The cam shaft of a thread winder, 14.96 mm in diameter, turns at 110 rpm in cast iron bosses 26 mm across. Three of these pieces on each machine keep it in place endways: two run against the inner ends of the bosses, one of them through a 28 mm washer, and the third sits outside. The cam pushes the shaft with 10 N, first one way and then the other, on every turn. The outer one has 12.2 mm of shaft between its boss and the next piece. They must be set by hand to a close end play and then stay put, with M5 screws. With 300 machines a year, that makes 900.

It is a plain ring, so one size can serve all three places. The tightest place allows 12.2 mm of length, and I use 12. The outside is 27 mm with 0.5 mm chamfers, which leaves a running face 26 across, the same as the boss. Over that face 10 N is only about 0.03 MPa.

The 6 mm wall gives the M5 screw more than seven turns of thread. One screw is enough: its friction on the shaft far exceeds 10 N. It also lets the fitter set the end play with a feeler gauge before tightening.

At 900 a year it is a bar job: free-cutting steel, turned, bored to 15 and parted off, then cross-drilled and tapped.

CAD program (OpenSCAD, mm):

```openscad
// Cam collar.

$fn = 96;

EDGE = 0.5;  // chamfer on turned edges
SET_M = 5;
CAM_SHAFT_D = 15;
CAM_COLLAR = [CAM_SHAFT_D, 27, 12, SET_M];

eps = 0.01;

// A ring with a set screw on its x side.
module collar(bore, d, length, screw) {
    difference() {
        rotate_extrude()
            polygon([
                [bore / 2, 0],
                [d / 2 - EDGE, 0],
                [d / 2, EDGE],
                [d / 2, length - EDGE],
                [d / 2 - EDGE, length],
                [bore / 2, length]
            ]);

        translate([0, 0, length / 2])
            rotate([0, 90, 0])
                cylinder(d = screw, h = d / 2 + eps);
    }
}

collar(CAM_COLLAR[0], CAM_COLLAR[1], CAM_COLLAR[2], CAM_COLLAR[3]);
```
